At five places in a small robot arm no spanner reaches the nuts of a servo's ear screws, and this part takes two M3 screws there, 10 mm apart, tightened to 0.3 N m through a 2 mm sheet. Measured from the line through the screws, the servo's case stands 4 mm to one side, and at the tightest place a wall rises 3 mm to the other, joined to the sheet by a bend of 2 mm inside radius. The screws stand 5 to 5.5 mm out of the sheet, and with 1,000 arms a year 5,000 are needed.

One bar with both threads can't spin, because the servo's case stops it, so it needs no tool to hold it. I saw it 16 mm long from bevelled 6061 strip and tap two M3 holes in a jig.

The section is 6.2 mm wide, set off centre: 3.5 mm toward the case, which leaves 0.5 mm, and 2.7 mm toward the wall, which leaves 0.3 mm. A 1.6 mm bevel on that lower edge clears the inside of the bend, where a square edge would ride up and tilt the bar.

It is 4.5 mm high, so every screw passes right through. Each has nine turns of thread against a pull of 0.3 / (0.2 x 0.003) = 500 N. The same bar fits the roomier places too.

The part in CadQuery (millimetres):

```python
"""Nut bar. Stands for two nuts where no spanner reaches: in the wrist's corners, its bevel toward the bend, between the forearm's servos, and behind the base servo."""

import cadquery as cq

M3 = 3.0
EAR_PITCH = (48.0, 10.0)
NUT_BAR_L, NUT_BAR_H, NUT_BAR_IN, NUT_BAR_OUT, NUT_BAR_BEVEL = 16.0, 4.5, 3.5, 2.7, 1.6
NUT_BAR_SECTION = [(-NUT_BAR_IN, 0), (NUT_BAR_OUT - NUT_BAR_BEVEL, 0), (NUT_BAR_OUT, NUT_BAR_BEVEL), (NUT_BAR_OUT, NUT_BAR_H), (-NUT_BAR_IN, NUT_BAR_H)]
NUT_BAR_HOLES = [(side * EAR_PITCH[1] / 2, 0) for side in (-1, 1)]

bar = (
    cq.Workplane("YZ")
    .polyline(NUT_BAR_SECTION)
    .close()
    .extrude(NUT_BAR_L / 2, both=True)
    .faces(">Z")
    .workplane(origin=(0, 0, NUT_BAR_H))
    .pushPoints(NUT_BAR_HOLES)
    .hole(M3)
)

result = bar
```
